This part holds a carousel's spindle in a shelf and carries the gearbox that turns it. Datum: the shelf's top on the axis, z up.

- Shelf: 15 thick, bore 80 H7, four M6 threads on a 102 circle at 0 degrees, on the x and y axes. An upright plate stands at its back edge, with its face at y = 58.
- Two 6008 bearings (40 x 68 x 15), undersides at z = -75 and -25. A 35 mm spacer and a nut clamp their inner rings. The lower one comes pressed on the spindle and must slide in here; the upper is pressed in here and carries the rotor's weight.
- The nut, z = -10 to -1, is tightened from above with a socket 67 across.
- Gearbox: 90 mm square, seated at z = 18; spigot 80 x 10, four M6 on a 100 circle at 45 degrees. Its shaft already centres it in the spindle.
- The spindle's hub, 78 diameter, ends at z = -78.

The carousel loads it with 420 N down, 20 N m of tilt and 130 N m of torque. A tool snapping in or out adds 150 N sideways at z = -121, which is another 18 N m of tilt at the shelf's top. Make 300 a year.

Two bearings must share one axis, and the nut's force must stay out of their balls. The housing is turned from C45 and blackened, with its seats ground.

The upper seat is 67.99 mm, a press fit. Its shoulder faces up and carries the weight. The lower seat is 68.01, so that ring slides. The shoulders are 34.9 apart, 0.1 less than the spacer, so clamping the inner rings does not squeeze the outer ones. Between the seats the bore is 62.

Above the upper bearing the bore opens to 70 for the socket. The gearbox's register is 80.1, loose on purpose, because the shaft already gives the centre.

Outside, only a 17 mm pilot of 79.96 fits the shelf. Below it the sleeve is 79, which leaves a 5.5 mm wall round the lower bearing. It ends 1 mm above the hub. The flange is 114 x 18 and takes both screw circles.

The part in FreeCAD (millimetres):

```python
"""Bearing housing."""

import FreeCAD as App
import Part
from FreeCAD import Vector
from math import cos, radians, sin

M6 = 6
CLEAR = 6.6
LEAD_IN = 1  # chamfer on turned ends and bores
DISC_T = 17
HUB_H = 45
BEARING_D = 68
BEARING_W = 15
BEARING_SPAN = 50
SLIDING_SEAT = BEARING_D + 0.01
TIGHT_SEAT = BEARING_D - 0.01
END_PLAY = 0.1
SHOULDER_H = 3
FLANGE_D, FLANGE_T, FLANGE_CIRCLE, HOUSING_D, HOUSING_L = 114, 18, 102, 80, 77
HOUSING_BORE, NUT_ROOM = 62, 70  # a KM 8 socket is 67 across
REGISTER_D, REGISTER_DEEP = 80.1, 11  # the gearbox takes its centre from its shaft in the spindle
PILOT_L, SLEEVE_RELIEF = 17, 79  # only the pilot fits the shelf
REGISTER_PLAY = 0.04
HOUSING_FIT = HOUSING_D - REGISTER_PLAY
SHELF_Z = 140
GEAR_CIRCLE = 100
BEARING_Z = DISC_T + HUB_H + SHOULDER_H
LOWER_SEAT, UPPER_SEAT = BEARING_Z + BEARING_W + END_PLAY - SHELF_Z, BEARING_Z + BEARING_SPAN - SHELF_Z  # shoulders in the housing


def ring(circle, count, start=0):
    angles = [radians(start + 360 * k / count) for k in range(count)]
    return [(circle / 2 * cos(a), circle / 2 * sin(a)) for a in angles]


FLANGE_HOLES = ring(FLANGE_CIRCLE, 4)
GEAR_HOLES = ring(GEAR_CIRCLE, 4, 45)

register_z = FLANGE_T - REGISTER_DEEP
nut_z = UPPER_SEAT + BEARING_W
relief = (HOUSING_FIT - SLEEVE_RELIEF) / 2

# half section as (radius, z)
profile = [
    # outside, from the bottom up
    (SLEEVE_RELIEF / 2 - LEAD_IN, -HOUSING_L),
    (SLEEVE_RELIEF / 2, -HOUSING_L + LEAD_IN),
    (SLEEVE_RELIEF / 2, -PILOT_L + LEAD_IN - relief),
    (HOUSING_FIT / 2, -PILOT_L + LEAD_IN),
    (HOUSING_FIT / 2, 0),
    (FLANGE_D / 2, 0),
    (FLANGE_D / 2, FLANGE_T - LEAD_IN),
    (FLANGE_D / 2 - LEAD_IN, FLANGE_T),
    # mount for planetary square 90
    (REGISTER_D / 2 + LEAD_IN, FLANGE_T),
    (REGISTER_D / 2, FLANGE_T - LEAD_IN),
    (REGISTER_D / 2, register_z),
    (NUT_ROOM / 2 + LEAD_IN, register_z),
    (NUT_ROOM / 2, register_z - LEAD_IN),
    (NUT_ROOM / 2, nut_z),
    # housing seats 6008
    (TIGHT_SEAT / 2, nut_z - LEAD_IN),
    (TIGHT_SEAT / 2, UPPER_SEAT),
    (HOUSING_BORE / 2, UPPER_SEAT),
    (HOUSING_BORE / 2, LOWER_SEAT),
    (SLIDING_SEAT / 2, LOWER_SEAT),
    (SLIDING_SEAT / 2, -HOUSING_L + LEAD_IN),
    (SLIDING_SEAT / 2 + LEAD_IN, -HOUSING_L),
]
points = [Vector(r, 0, z) for r, z in profile]
section = Part.Face(Part.makePolygon(points + points[:1]))
housing = section.revolve(Vector(0, 0, 0), Vector(0, 0, 1), 360)

holes = [Part.makeCylinder(CLEAR / 2, FLANGE_T + 2, Vector(x, y, -1)) for x, y in FLANGE_HOLES]
holes += [Part.makeCylinder(M6 / 2, FLANGE_T + 2, Vector(x, y, -1)) for x, y in GEAR_HOLES]
housing = housing.cut(holes)

result = housing
Part.show(result)
```
